- Connection panel in the rear shoulder of a robot arm's hood. It also anchors the cable conduit.
- Datum: middle of four M4 nuts at x = ±13, y = ±20.5 (x forward); height 0 is the panel's top.
- Conduit fitting: M32 thread with locknut, 36 mm across flats. Its axis leans 30° to the rear and meets the panel at x = −70, 13.5 mm below the datum.
- To fit on top: a D-sub socket (cut-out 28.8 x 11.4, two M3 screws 33.3 apart), two M14 air unions with 17 mm hexagons, an M12 push button, and an M4 earth screw.
- Hood: its opening is 52 mm wide, reaches x = 31, and lies about 2 mm above the panel, which closes it from below.
- Conduit pull: taken as 50 N until measured, changing with every move.
- Indoors; 1,000 a year.

One sheet with one bend gives both faces: a level one for the sockets, and one sloping 30° that the conduit fitting meets squarely. I laser cut it from 3 mm steel, bend it at R3 and zinc it. Steel this thick also takes the M3 threads for the D-sub.

The conduit decides the strength. Along the fitting's axis, its 50 N acts about 57 mm behind the rear screws. At their row the 75 mm width has three Ø4.5 holes, and 50 × 57 N mm bends it at about 30 MPa, which leaves margin for a higher or sideways pull.

The width of 75 mm and the front edge at x = 35 reach past the hood's opening at the sides and front, so no gap shows there from above. The bend lies at x = −47, and the Ø32.5 conduit hole 27 mm down the slope. Unions, socket and button follow from rear to front, with 9 mm between the unions' hexagons. The tail narrows, with rounded corners.

The model, in FreeCAD:

```python
"""User panel. x runs forward and z up; the brief's datum lies at x = 359, y = 0, z = 407 here."""

import math
import FreeCAD as App
import Part
from FreeCAD import Vector

CLEAR = {3: 3.4, 4: 4.5, 5: 5.5, 6: 6.6}
SHEET_T = 3.04
PANEL_Z, PANEL_KNEE_X, PANEL_X1, PANEL_HALF = 407, 312, 394, 37.5
PANEL_SLANT, PANEL_TAIL, GLAND_BACK, BEND_R = 30, 55, 27, 3
BRACKET_X = 359
BRACKET_PITCH = 26
TAB_HOLE_Y = 20.5
PANEL_SCREWS = [(BRACKET_X + x * BRACKET_PITCH / 2, TAB_HOLE_Y * side) for x in (-1, 1) for side in (-1, 1)]
UNION_SPOTS, DSUB_X, BUTTON_X = [(328, -13), (328, 13)], BRACKET_X, 380
PANEL_EARTH = (345, 0)
UNION_D, BUTTON_D = 14, 12
DSUB_CUT = (28.8, 11.4)
DSUB_PITCH = 33.3
GLAND_HOLE = 32.5


def tan(degrees):
    return math.tan(math.radians(degrees))


KNEE = App.Placement(Vector(PANEL_KNEE_X, 0, PANEL_Z), App.Rotation(Vector(0, 1, 0), -PANEL_SLANT))  # the panel's slanted face


def bend(centre, start, angle, across):
    """A bend of the thin sheet about the line through centre along across; start is the way from there to where it begins."""
    inner, outer = centre + start * BEND_R, centre + start * (BEND_R + SHEET_T)
    profile = Part.Face(Part.makePolygon([inner, outer, outer + across, inner + across, inner]))
    return profile.revolve(centre, across, angle)


def upright_edges(shape):
    return [e for e in shape.Edges if e.BoundBox.ZLength > SHEET_T / 2]


KNEE_CUT = (BEND_R + SHEET_T) * tan(PANEL_SLANT / 2)
DSUB_SCREWS = [(DSUB_X, side * DSUB_PITCH / 2) for side in (-1, 1)]


def user_panel_deck():
    x0, z0 = PANEL_KNEE_X + KNEE_CUT, PANEL_Z - SHEET_T
    deck = Part.makeBox(PANEL_X1 - x0, 2 * PANEL_HALF, SHEET_T, Vector(x0, -PANEL_HALF, z0))
    deck = deck.makeFillet(4, [e for e in upright_edges(deck) if e.CenterOfMass.x > PANEL_X1 - 1])
    cuts = []
    for points, d in ((UNION_SPOTS, UNION_D + 0.3), ([(BUTTON_X, 0)], BUTTON_D + 0.3), ([*PANEL_SCREWS, PANEL_EARTH], CLEAR[4]), (DSUB_SCREWS, 3)):
        for x, y in points:
            cuts.append(Part.makeCylinder(d / 2, SHEET_T + 2, Vector(x, y, z0 - 1)))
    width, length = DSUB_CUT[::-1]
    dsub = Part.makeBox(width, length, SHEET_T + 2, Vector(DSUB_X - width / 2, -length / 2, z0 - 1))
    cuts.append(dsub.makeFillet(2, upright_edges(dsub)))
    return deck.cut(cuts)


def user_panel_slant():
    corners = [(-KNEE_CUT, PANEL_HALF), (-GLAND_BACK - 4, PANEL_HALF), (-PANEL_TAIL, 20)]
    corners += [(x, -y) for x, y in corners[::-1]]
    points = [Vector(x, y, -SHEET_T) for x, y in corners]
    slant = Part.Face(Part.makePolygon(points + points[:1])).extrude(Vector(0, 0, SHEET_T))
    slant = slant.makeFillet(12, [e for e in upright_edges(slant) if e.CenterOfMass.x < -GLAND_BACK])
    slant = slant.cut(Part.makeCylinder(GLAND_HOLE / 2, SHEET_T + 2, Vector(-GLAND_BACK, 0, -SHEET_T - 1)))
    return slant.transformed(KNEE.toMatrix())


deck, slant = user_panel_deck(), user_panel_slant()
knee = bend(Vector(PANEL_KNEE_X + KNEE_CUT, PANEL_HALF, PANEL_Z - SHEET_T - BEND_R), Vector(0, 0, 1), PANEL_SLANT, Vector(0, -2 * PANEL_HALF, 0))

result = deck.multiFuse([knee, slant]).removeSplitter()
Part.show(result)
```
